We need the moving plate of a capacitive vacuum cell, 2,000 a year. Gas pushes on its lower face; a sealed vacuum lies above.

It is brazed at 900 °C to a ceramic base that expands 7 ppm/K, through a ring 30 mm outside, 22 mm inside and 0.02 mm thick. The base's electrodes lie under 12 µm of insulating glass, which leaves 8 µm free. An O-ring presses on the lower face between 24 and 29.4 mm diameter.

At 200 mbar the centre should move at least 2 µm, and it must not touch the glass below 400 mbar. Above that it may rest there, up to 6 bar absolute. It must spring back without creep, stand water vapour, and offer a grounded conducting face towards the base.

Alumina suits all of this: it is elastic up to fracture, ignores water vapour and expands with the base through the braze.

The ring fixes the 30 mm diameter and the free 22 mm, which leaves the thickness. At 0.4 mm the centre moves 3pa⁴(1−ν²)/(16Et³) = 2.5 µm at 200 mbar and meets the glass near 650 mbar. At 0.5 mm it would move only 1.3 µm; at 0.3 mm it would touch at about 270 mbar. At first touch the rim sees 0.75 × 0.065 × (11/0.4)² = 37 MPa, far below alumina's strength. The stress at 6 bar, with the glass carrying the middle, is to be tested.

It stays a plain flat disc, with no step or hole to start a crack. That lets it be punched from green tape, fired and lapped on both faces. A platinum film fired on the upper face is the grounded electrode.

The model, in FreeCAD:

```python
"""Diaphragm. Bends 2.5 microns at 200 mbar and lands on the base's glass near 650 mbar. Its upper face carries the grounded electrode."""

import FreeCAD as App
import Part
from FreeCAD import Vector

CELL_D = 30
DIAPHRAGM_T = 0.4

diaphragm = Part.makeCylinder(CELL_D / 2, DIAPHRAGM_T)

result = diaphragm
Part.show(result)
```
